A steered wheel leg hangs on a kingpin with its own bearing. The steering reducer above it must give the kingpin torque and nothing else, so the kingpin has to stay free to slide and tilt a little. Design the piece that passes the torque.

Datum is the reducer's output face. It has twelve M5 threads, 7.5 deep, on a 72 mm circle. The kingpin starts 0.5 from that face and is 19.3 thick, with twelve reamed 10 mm holes on the same circle. Nothing may stand proud of the kingpin's far face, where the leg is bolted on. The pieces go in from that side, after the kingpin.

Peak torque is 333 N m, in both directions. The room is closed, but may be damp. We need 96 a year.

Twelve bushes share the torque: 333 / (12 × 0.036) = 771 N each. A plain round bush, screwed to the output and loose in the kingpin's hole, passes that force sideways and leaves the kingpin free along the axis.

The outside is 9.95, which gives 0.05 of play in the reamed hole. The length is 10, of which 9.5 lies in the kingpin, so the pressure is 771 / (9.95 × 9.5) = 8 MPa. An M5 cap head on top ends 15 from the output, short of the kingpin's far face at 19.8.

The 5.2 bore leaves 0.1 all round the M5 screw, and the reamed hole only 0.025 round the bush. So each bush is placed by its hole, not by its screw. The screws are tightened only once the kingpin sits in its bearing, or the bushes could hold it off centre and load the reducer sideways. The kingpin is turned lightly against the bushes while the screws are tightened, so that all twelve bear on the same side and share the load. From then on only the screw's grip keeps a bush in its place: at a friction of 0.12, 771 N takes 771 / 0.12 = 6.4 kN, and an M5 screw of class 12.9 gives about 9 kN at 8 N m. A 0.3 chamfer on the end that goes in first finds the hole.

Stainless 303 cuts freely and doesn't rust in damp air. The bush is turned and drilled from bar, with no second operation.

The fillet under an M5 cap head may be 5.7 across. On a 5.2 bore with a sharp edge the head would ride on that edge, and the screw could lose its grip. So the bore has a 0.3 chamfer at the head's end, which opens it to 5.8. That end is turned first, and the outside chamfer is cut just before parting off, so it still takes one operation.

CAD program (build123d, mm):

```python
"""Drive bush."""

from build123d import *

DRIVE_BUSH_D, DRIVE_BUSH_L = 10, 10  # on the reducer's output; the kingpin slides and tilts freely on them


def spin(section, mode=Mode.ADD):
    """Revolves a section of (radius, z) about z."""
    revolve(Face(Wire.make_polygon([(r, 0, z) for r, z in section])), Axis.Z, mode=mode)


DRIVE_BUSH_SECTION = [(2.6, 0), (DRIVE_BUSH_D / 2 - 0.3, 0), (DRIVE_BUSH_D / 2 - 0.025, 0.3), (DRIVE_BUSH_D / 2 - 0.025, DRIVE_BUSH_L),
                      (2.9, DRIVE_BUSH_L), (2.6, DRIVE_BUSH_L - 0.3)]  # the bore's chamfer clears the fillet under the screw's head

with BuildPart() as bush:
    spin(DRIVE_BUSH_SECTION)

result = bush.part
```
